A sprung arm carries each drive wheel of our patrol robot and swings 5 degrees either way on a pin. Design the pin; 20 a year.

Measure from the outer face of the outer support, a 6 mm steel lug. The inner support is a 6 mm wall, from 90 to 96 mm in. Both are reamed to 20 mm in line. Between them the arm turns on two oil-filled bronze bushes of 20 mm bore, centred about 18 and 80 mm in.

Each bush may load the pin with 1 kN. The pin must not turn or creep out, and it must come out from outside for service. The lug has two M5 threads, 18 mm either side of the axis. Outside the lug, a caster wheel sweeps to within 28 mm of the axis.

The bushes need a smooth, hard-wearing shaft, and the lug's two threads suggest a flange. So this is a headed pin, turned from C45 and blackened.

The shank is 19.96 mm, an f7 fit that slides through both reamed supports and runs in the bushes. It is 98 mm long. The last 2 mm taper by 1 mm a side to find the inner bore, so full diameter ends exactly at the wall's far face, 96 mm in.

The head is 50 mm across and 4 mm thick, with two 5.5 mm holes on the lug's threads. Two screws stop both turning and creeping. Its 25 mm radius leaves 3 mm to the caster's sweep.

The bushes bear close to the supports, so bending is small: 1,000 N × 15 mm / 780 mm³ is about 19 MPa.

CAD program (CadQuery, mm):

```python
"""Pivot pin."""

import cadquery as cq

PIN_D, PIN_LENGTH, PIN_HEAD, PIN_SCREWS = 20, 98, (50, 4), 18
CENTRE_HOLE = 2
CLEAR = {3: 3.4, 4: 4.5, 5: 5.5, 6: 6.6, 8: 9, 10: 11}


def turned(*profile):
    """A piece turned about z from (diameter, z) corners."""
    return (
        cq.Workplane("XZ")
        .polyline([(d / 2, z) for d, z in profile])
        .close()
        .revolve(360, (0, 0, 0), (0, 1, 0))
    )


shank, (head, thick) = PIN_D - 0.04, PIN_HEAD  # 20 f7
blank = turned((0, CENTRE_HOLE - PIN_LENGTH), (2 * CENTRE_HOLE, -PIN_LENGTH), (shank - 2, -PIN_LENGTH), (shank, 2 - PIN_LENGTH), (shank, 0),
               (head, 0), (head, thick - 0.5), (head - 1, thick), (0, thick))
pin = (
    blank.faces(">Z")
    .workplane(origin=(0, 0, 0))
    .pushPoints([(-PIN_SCREWS, 0), (PIN_SCREWS, 0)])
    .hole(CLEAR[5])
)

result = pin
```
